Shell of a mains bench bag sealer, carrying jaw, hinge and electrics. Datum (x,y,z): mid-length, centreline, bench; x forward; mm.

- Jaw saddle, 211 long, 70 °C: 45° seats through (6.5,±18,78.5); screws 60 either way along x; 92 N down.
- Hinge bracket, 24×33.6, flat at (-131,0,90): screws (-128,±6.8); earth stud (-123.5,0); key slot 4×17 at (-135.5,0); 42 N up.
- Lever, 19.6 wide, through the roof: pivot (-130,0,106.5), front edge 21.5 ahead; stop it 18° up.
- Arm, on the same pivot, rear end 9 behind it: swings back; stop its heel at 109° up.
- M3 terminals: (-88,0,72), (126,0,93). Under the first, a leaf spring 8 wide that rises through the lever's opening to (-113,0,94); its second hole, 3.2 wide at (-80.5,0), takes a peg.
- Transformer core 116×48×20, underside (6.5,0,36); strap screws ±52,±28 from there.
- Switch carrier screws: (-135,±19.5,69).
- Timer module, front wall leaning 4.5°: screws (y,height above z 14) (±19,7), (0,65); board 52 wide behind.
- Cord hole 12×10.8: (-78,side,32).
- Floor plate 302×77×1 at z 6; foot screws (±146,±33).
- 60,000 a year.

Live parts inside and a warm jaw on top call for an insulating, flame-retardant shell: ABS V0, injection moulded, which 60,000 a year pays for. The wall is 2.5 mm.

The saddle's two 45° seats make the roof a gable, so the 92 N goes down both slopes. Behind it the roof widens to a flat for the hinge bracket, with a 16.8 × 3.8 mm lug that locates it. A lug as large as the bracket's 17 × 4 mm slot would leave no play for moulding and punching tolerances; this one has 0.1 mm all round. The front face of the lever's opening leans at 18° and so stops the lever flat.

Bosses and ribs hang from the roof, so one core draws them downward. The sides lean 3° and the front 4.5°. Slides form the timer window and the cord hole. The clamp screws stand at 45° to the draw, so their 2.3 mm pilots are drilled, as are the three for the timer module. The blocks round the clamp pilots are filled up to the roof, or they would trap the core. A rebate takes the floor plate with 0.3 mm of play all round.

CAD program (CadQuery, mm):

```python
"""Body."""

from math import cos, degrees, radians, sin, tan
import cadquery as cq

BODY_L, BODY_W = 305, 80  # over the foot lip
FOOT_H, LIP_Z, SHOULDER_Z, CREASE_Z, TOP_Z = 6, 14, 61, 63.5, 90
LIP, WALL, DRAFT, FRONT_DRAFT, SLOPE, CORNER_R = 2, 2.5, 3, 4.5, 45, 5
SEAT_W, SEAT_X, SEAT_LEAN = 44, -106, 22  # hinge seat: top width, foot and lean of its front
RIB_T, BOSS_D, BOSS_DEPTH, PILOT_D, SCREW_HOLE = 1.4, 6, 9, 2.3, 3.4  # for 2.9 mm tapping screws
FOOT_X = 146
FOOT_Y = 33
FEET = [(i * FOOT_X, j * FOOT_Y) for i in (-1, 1) for j in (-1, 1)]
OPENING_X, OPENING_W = -118.5, 22  # for the switch lever
WINDOW = [(27, 21, 2), (27, 62, 2), (17, 72, 2)]  # behind the timer cover
CORD_X, CORD_Y, CORD_Z = -78, 36.6, 32  # seat of the strain relief
BOTTOM_L, BOTTOM_W, BOTTOM_T, BOTTOM_R = 302, 77, 1, 4
JAW_X = 6.5
EYE_X = 119.5
POST_D = 11.5
POST_Z = 93
INSERT_L = 10
CLAMP_PITCH = 120
CLAMP_Z = 78.5
LEAF_X = -88
LEAF_Z = 72
LEAF_PEG = 7.5
HINGE_X, HINGE_Z, OPEN, SWING_BACK = -130, 106.5, 18, 91
BRACKET_SCREWS = [(2, -6.8), (2, 6.8)]
BRACKET_STUD = (6.5, 0)
LUG_X, LUG_L, LUG_W = -5.5, 16.8, 3.8  # keys the bracket to the body, with 0.1 play all round in its slot, and stops the arm's heel
LEG_FRONT = 21.5
ARM_REAR = -9
ARM_BOTTOM = -6
ARM_DRAFT = 1.5
CORE_L = 116
CORE_W = 48
CORE_H = 20
CORE_Z = 36
STRAP_X = 52
STRAP_Y = 28
STRAP_DRAW = 0.4
SWITCH_X = -125
SWITCH_Z = 67
CARRIER_T = 2
CARRIER_SCREWS = [(-10, -19.5), (-10, 19.5)]
COVER_SCREWS = [(-19, 7), (19, 7), (0, 65)]


def lean(z, draft=DRAFT):
    """How far the body's walls have leaned in at this height."""
    return (z - LIP_Z) * tan(radians(draft))


def shoulder_y(z):
    return BODY_W / 2 - LIP - lean(SHOULDER_Z) - (z - SHOULDER_Z) / tan(radians(SLOPE))


END_X, SIDE_Y = BODY_L / 2 - LIP, BODY_W / 2 - LIP
WINDOW_X = END_X - WALL - lean(WINDOW[-1][1], FRONT_DRAFT)
POST_X = JAW_X + EYE_X
YZ = cq.Plane.named("YZ").location
ARM = cq.Location((HINGE_X, 0, HINGE_Z), (0, 1, 0), -OPEN)
HEEL = ARM * cq.Location((0, 0, 0), (0, 1, 0), -SWING_BACK) * cq.Location((ARM_REAR, 0, ARM_BOTTOM), (0, 1, 0), ARM_DRAFT) * YZ
SHOULDERS = [
    cq.Location((JAW_X, 0, 0), (0, 0, 1), turn) * cq.Location((0, -shoulder_y(CLAMP_Z), CLAMP_Z), (1, 0, 0), SLOPE)
    for turn in (0, 180)
]
CLAMP_SCREWS = [shoulder * cq.Location((s * CLAMP_PITCH / 2, 0, 0)) for shoulder in SHOULDERS for s in (-1, 1)]
STRAP_SCREWS = [(JAW_X + i * STRAP_X, j * STRAP_Y) for i in (-1, 1) for j in (-1, 1)]
FRONT = cq.Location((END_X, 0, LIP_Z), (0, 1, 0), -FRONT_DRAFT) * YZ
BUSH = cq.Location((CORD_X, CORD_Y, CORD_Z), (1, 0, 0), -90)


def outline(plane, corners):
    """A closed wire on a workplane through corners (x, y, radius)."""
    wire = plane
    points = [cq.Vector(x, y, 0) for x, y, _ in corners]
    for i, (p, (_, _, r)) in enumerate(zip(points, corners)):
        start = p
        if r:
            a = (points[i - 1] - p).normalized()
            b = (points[(i + 1) % len(points)] - p).normalized()
            half = a.getAngle(b) / 2
            start, end = p + a * (r / tan(half)), p + b * (r / tan(half))
            middle = p + (a + b).normalized() * (r / sin(half) - r)
        wire = wire.lineTo(start.x, start.y) if i else wire.moveTo(start.x, start.y)
        if r:
            wire = wire.threePointArc((middle.x, middle.y), (end.x, end.y))
    return wire.close()


def symmetric(half):
    return half + [(-x, y, r) for x, y, r in reversed(half)]


def rounded(z, length, width, r):
    """A rounded rectangle at height z."""
    return cq.Workplane("XY", origin=(0, 0, z)).rect(length - 2 * r, width - 2 * r).offset2D(r)


def flared(place, length, width, height, taper):
    """A block that widens upwards from its foot, with sharp corners."""
    grow = height * tan(radians(taper))
    upright = cq.Plane(place * cq.Location((0, 0, 0), (1, 0, 0), 90))
    return cq.Workplane(upright).wedge(
        length, height, width, -grow, -grow, length + grow, width + grow, centered=(True, False, True)
    )


def ahead(place, size=1000):
    """A block that fills the space in front of a plane."""
    return cq.Workplane(cq.Plane(place)).rect(size, size).extrude(size)


def boss(places, z, d, height=60, taper=0.5):
    """Bosses that hang from the roof and end at z."""
    top = d / 2 + height * tan(radians(taper))
    cones = [cq.Solid.makeCone(d / 2, top, height, cq.Vector(x, y, z)) for x, y in places]
    return cq.Workplane(obj=cq.Compound.makeCompound(cones))


def cored(places, z, d, depth):
    """Moulded holes, d at their mouth, with draft."""
    return boss(places, z, d, depth, -0.6)


def hull(inset):
    """The body's gabled shape with its hinge seat: outside, or one wall further in."""
    low = FOOT_H - inset
    section = outline(
        cq.Workplane("YZ", origin=(-BODY_L, 0, 0)),
        symmetric([(SIDE_Y - lean(low), low, 0), (SIDE_Y - lean(CREASE_Z), CREASE_Z, 8), (SEAT_W / 2, TOP_Z, 6)]),
    )
    if inset:
        section = section.offset2D(-inset)
    ends = outline(
        cq.Workplane("XZ", origin=(0, BODY_W, 0)),
        [(END_X - inset - lean(z, FRONT_DRAFT), z, 0) for z in (0, TOP_Z + 1)]
        + [(lean(z) + inset - END_X, z, 0) for z in (TOP_Z + 1, 0)],
    ).extrude(2 * BODY_W)
    shape = (
        section.extrude(2 * BODY_L)
        .intersect(ends)
        .edges()
        .filter(lambda e: abs(e.Center().x) > SIDE_Y and e.Center().z > LIP_Z)
        .fillet(CORNER_R - inset)
    )

    section = outline(
        cq.Workplane("YZ", origin=(-BODY_L, 0, 0)),
        [(BODY_W, TOP_Z + 2, 0)] + [(shoulder_y(z), z, 0) for z in (TOP_Z + 2, SHOULDER_Z - 15)],
    )
    if inset:
        section = section.offset2D(inset, "intersection")
    front = cq.Location((SEAT_X, 0, SHOULDER_Z), (0, 1, 0), 90 - SEAT_LEAN) * cq.Location((0, 0, -inset))
    shoulder = section.extrude(2 * BODY_L).intersect(ahead(front)).faces("<X").edges("<Y").fillet(3 + inset)
    shape = shape.cut(shoulder).cut(shoulder.mirror("XZ"))
    if not inset:
        faces = shape.faces().vals()
        shape = shape.edges().filter(lambda e: e.Center().z > LIP_Z and is_sharp(faces, e)).fillet(2.5)
    return shape


def is_sharp(faces, edge):
    a, b = [f.normalAt(edge.positionAt(0.5)) for f in faces if any(edge.isSame(e) for e in f.Edges())]
    return degrees(a.getAngle(b)) > 2


def body_room():
    """The hollow of the body, widened inside the foot lip."""
    rebate = rounded(FOOT_H, BODY_L - 2 * WALL, BODY_W - 2 * WALL, 3).extrude(LIP_Z - WALL - FOOT_H, taper=2)
    return hull(WALL).union(rebate)


def lever_opening():
    """Its front face stops the switch lever."""
    stop = [(HINGE_X + LEG_FRONT / cos(radians(OPEN)) + (HINGE_Z - z) * tan(radians(OPEN)), z, 0) for z in (TOP_Z - 10, TOP_Z + 1)]
    opening = outline(
        cq.Workplane("XZ", origin=(0, OPENING_W, 0)),
        stop + [(OPENING_X + 0.4, TOP_Z + 1, 0), (OPENING_X, TOP_Z - 10, 0)],
    ).extrude(2 * OPENING_W)
    sides = outline(
        cq.Workplane("YZ", origin=(-BODY_L, 0, 0)),
        symmetric([(OPENING_W / 2 + 0.2, TOP_Z - 10, 0), (OPENING_W / 2 - 0.2, TOP_Z + 1, 0)]),
    ).extrude(BODY_L)
    return opening.intersect(sides)


def window():
    return outline(cq.Workplane("YZ", origin=(WINDOW_X, 0, 0)), symmetric(WINDOW)).extrude(40, taper=-1)


def cord_hole():
    """12 x 10.8 for the strain relief bush, with a flat seat."""
    seat = cq.Plane(BUSH)
    hole = cq.Workplane(seat).circle(6).extrude(-3).intersect(cq.Workplane(seat).rect(12, 10.8).extrude(-3))
    return hole.union(cq.Workplane(obj=cq.Solid.makeCone(8, 9, 40).moved(BUSH)))


def body_moulding():
    carrier_screws = [(SWITCH_X + x, y) for x, y in CARRIER_SCREWS]
    bracket_screws = [(HINGE_X + x, y) for x, y in BRACKET_SCREWS]

    # bosses and ribs
    inside = (
        cq.Workplane("XY", origin=(0, 0, FOOT_H + BOTTOM_T))
        .rarray(2 * (FOOT_X + 7), 2 * (FOOT_Y + 7), 2, 2)
        .rect(14, 14)
        .offset2D(BOSS_D / 2)
        .extrude(TOP_Z, taper=-0.5)
    )
    for z, y, width in ((CORE_Z + CORE_H, 0, BODY_W), *[(CORE_Z + STRAP_DRAW, s * (CORE_W / 2 + 10.4), 20) for s in (-1, 1)]):
        thickness = RIB_T + 2 * (z - CORE_Z) * tan(radians(0.5))
        for s in (-1, 1):
            inside = inside.union(flared(cq.Location((JAW_X + s * STRAP_X, y, z)), thickness, width, TOP_Z - z, 0.5))
    for z, start in ((CORE_Z + CORE_H, STRAP_X), (CORE_Z + CORE_H / 2, CORE_L / 2 + 0.4)):  # end stops of the transformer's core
        length = CORE_L / 2 + 15 - start
        thickness = RIB_T + 2 * (z - CORE_Z - CORE_H / 2) * tan(radians(0.5))
        for x, y in [(JAW_X + i * (start + length / 2), j * 5) for i in (-1, 1) for j in (-1, 1)]:
            inside = inside.union(flared(cq.Location((x, y, z)), length, thickness, TOP_Z - z, 0.5))
    inside = (
        inside.union(boss(STRAP_SCREWS, CORE_Z + STRAP_DRAW, BOSS_D))  # short of the core, so that the straps spring on it
        .union(boss(carrier_screws, SWITCH_Z + CARRIER_T, BOSS_D))
        .union(boss(bracket_screws, TOP_Z - 12, 7))
        .union(boss([(LEAF_X, 0)], LEAF_Z, 8))
        .union(boss([(POST_X, 0)], POST_Z - INSERT_L, 8))
        .union(boss([(LEAF_X + LEAF_PEG, 0)], LEAF_Z - 2, 3))
    )
    for place in CLAMP_SCREWS:
        inside = inside.union(flared(place * cq.Location((0, 0, -BOSS_DEPTH)), BOSS_D, BOSS_D, BOSS_DEPTH, 1))
        x, y, z = (place * cq.Location((0, BOSS_D / 2, -BOSS_DEPTH))).toTuple()[0]
        place_y = place.toTuple()[0][1]
        inside = inside.union(
            flared(cq.Location((x, (y + place_y) / 2, z)), BOSS_D, abs(y - place_y), 15, 1)
        )  # filled up to the roof, so that the core draws
    low = COVER_SCREWS[-1][1] - BOSS_D / 2
    inside = inside.union(
        outline(
            cq.Workplane(cq.Plane(FRONT * cq.Location((0, 0, -BOSS_DEPTH)))),
            symmetric([(BOSS_D / 2 - 20 * tan(radians(1)), low, 0), (BOSS_D / 2, low + 20, 0)]),
        ).extrude(10)
    )

    lip = rounded(FOOT_H, BODY_L, BODY_W, 5.5).extrude(LIP_Z - FOOT_H, taper=1.5).faces(">Z").edges().fillet(1.2)
    post = cq.Solid.makeCone(POST_D / 2 + 0.5, POST_D / 2 - 0.5, POST_Z - TOP_Z + WALL, cq.Vector(POST_X, 0, TOP_Z - WALL))
    body = hull(0).union(lip).union(cq.Workplane(obj=post)).faces(">Z").edges().fillet(0.8)
    body = body.cut(body_room().cut(inside))
    body = body.cut(rounded(FOOT_H, BOTTOM_L + 0.6, BOTTOM_W + 0.6, BOTTOM_R + 0.3).extrude(BOTTOM_T))
    lug = cq.Workplane("XY", origin=(HINGE_X + LUG_X, 0, TOP_Z)).slot2D(LUG_L, LUG_W, 90).extrude(8, taper=0.5)
    body = body.union(lug.cut(ahead(HEEL)))
    body = body.cut(lever_opening()).cut(window()).cut(cord_hole())
    for y, v in COVER_SCREWS[:2]:
        pillar = cq.Workplane("YZ", origin=(WINDOW_X, y, LIP_Z + v)).circle(BOSS_D / 2).extrude(10)
        body = body.union(pillar.cut(ahead(FRONT)))
    for places, z, d, depth in (
        (FEET, FOOT_H, 2.4, 14),
        (STRAP_SCREWS, CORE_Z, 2.4, 14),
        (carrier_screws, SWITCH_Z + CARRIER_T, 2.4, 12),
        (bracket_screws, TOP_Z - 12, 2.9, 12),
        ([(LEAF_X, 0)], LEAF_Z, 4, 13),
        ([(POST_X, 0)], POST_Z - INSERT_L, 4, INSERT_L),
        ([(HINGE_X + BRACKET_STUD[0], BRACKET_STUD[1])], TOP_Z - WALL, SCREW_HOLE, WALL),
    ):
        body = body.cut(cored(places, z, d, depth))
    return body


DRILLED, DRILL_DEPTH = CLAMP_SCREWS + [FRONT * cq.Location((y, v, 0)) for y, v in COVER_SCREWS], 10

body = body_moulding()
for place in DRILLED:
    body = body.cut(cq.Workplane(cq.Plane(place)).circle(PILOT_D / 2).extrude(-DRILL_DEPTH))

result = body
```
